- Separates a small circuit board from the motor coils that it lies on.
- Datum: the motor's axis, and the line through the board's middle.
- Board: an arc from radius 28 to 40.7 mm, 68 degrees to each side, 1 mm thick, with its wires soldered on top.
- Three sensors stand below the board at -60, 0 and +60 degrees. Their bodies begin at radius 38.3 mm, and their legs rise straight into the board.
- Inward, a fixed guard begins at radius 23.4 mm.
- Board and coils are bonded to this part, one on each face.
- The coils run near 110 C; a switch stops the motor at 125 C.
- Made for 1,000 motors a year.

A stiff board with sharp edges lies on varnished wire here, so the sheet must resist both cuts and heat. Aramid paper 0.5 mm thick does, and it takes adhesive on both faces. It is cut on a steel-rule die.

The shape is a plain arc. It reaches 1 mm further in than the board, to radius 27, and 3 degrees further round at each end, to 71. A board bonded slightly askew still has paper under those edges, and the inner edge stays 3.6 mm off the guard.

Outward it stops at radius 38.3 mm, where the sensors begin. Their legs pass outside the paper, so it needs no holes and no alignment with them. The board overhangs it there by 2.4 mm, beyond the coils.

The part in build123d (millimetres):

```python
"""Board insulator."""

from build123d import *

HALL_FLOOR = 38.3
BOARD_IN = 28
BOARD_HALF = 68
BOARD_PAPER_T = 0.5


def sector(inner, outer, half_angle, corner=0.0):
    with BuildSketch() as sketch:
        with BuildLine():
            arcs = [CenterArc((0, 0), r, -half_angle, 2 * half_angle) for r in (inner, outer)]
            Line(arcs[0] @ 0, arcs[1] @ 0)
            Line(arcs[0] @ 1, arcs[1] @ 1)
        make_face()
        if corner:
            fillet(sketch.vertices(), corner)
    return sketch.sketch


BOARD_PAPER = (BOARD_IN - 1, HALL_FLOOR, BOARD_HALF + 3)

with BuildPart() as paper:
    extrude(sector(*BOARD_PAPER), BOARD_PAPER_T, dir=(0, 0, 1))

result = paper.part
```
